Design the hub between a gearbox's output flange and the tyre of a robot's drive wheel. Measure outward from the flange's face.

- Output flange: 40 mm diameter, six M5 threads 9 deep on a 31.5 mm circle. It must centre the wheel.
- Fixed screw heads on a 79 mm circle end 4 mm behind that face and must not be touched.
- Tyre: a plain polyurethane band without a core, 126 mm bore, 150 mm outside, 42 mm wide. Its middle runs 21 mm outward of the face.
- Load: 500 N on the wheel and 30 Nm of peak torque, in both directions.
- The wheel comes off from outside, with the gearbox left in place.
- Dry indoor floors; 240 a year.

Everything here is round about one axis, so the hub is turned from 6061-T6 and then drilled.

A recess of 40.03 mm, 2 deep, centres it on the flange. Six M5 screws from outside pass a 9 mm web. The peak torque asks 30 / 0.01575 = 1.9 kN of friction at their circle. Six screws at about 6 kN each, with a friction of 0.15, hold 5.4 kN.

The tyre has no core, so it is bonded to a 126 mm rim over its full 42 mm. A lip of 132 mm at the inner end stops it at the right place. The lip reaches 2 mm behind the flange's face and so clears the fixed screw heads by 2 mm.

The rim is 6 mm thick and open to the outside, which saves weight and leaves room for a key on the screws. The web has an 18 mm hole in its middle.

The model, in CadQuery:

```python
"""Wheel hub. z = 0 is its inner end, so the flange's face is at z = 2; z runs outward."""

import cadquery as cq

WHEEL_W = 44
HUB_D = 126
GEARBOX_OUT = 40
HUB_CIRCLE = 31.5
CLEAR = {2.5: 2.9, 3: 3.4, 4: 4.5, 5: 5.5, 6: 6.6, 8: 9, 10: 11, 12: 13}

bore_r = (GEARBOX_OUT + 0.03) / 2
flange_r = (HUB_D + 6) / 2
outer_r = HUB_D / 2
inner_r = (HUB_D - 12) / 2

hub = (
    cq.Workplane("XZ")
    .polyline([
        (bore_r, 0.5), (bore_r + 0.5, 0),
        (flange_r - 0.5, 0), (flange_r, 0.5),
        (flange_r, 2), (outer_r, 2),
        (outer_r, WHEEL_W - 1), (outer_r - 1, WHEEL_W),
        (inner_r + 1, WHEEL_W), (inner_r, WHEEL_W - 1),
        (inner_r, 11 + 2), (inner_r - 2, 11),
        (9, 11), (9, 2), (bore_r, 2),
    ])
    .close()
    .revolve(360, (0, 0), (0, 1))
)

bolt_holes = (
    cq.Workplane("XY", origin=(0, 0, 11))
    .polarArray(HUB_CIRCLE / 2, 0, 360, 6)
    .circle(CLEAR[5] / 2)
    .extrude(-11)
)

result = hub.cut(bolt_holes)
```
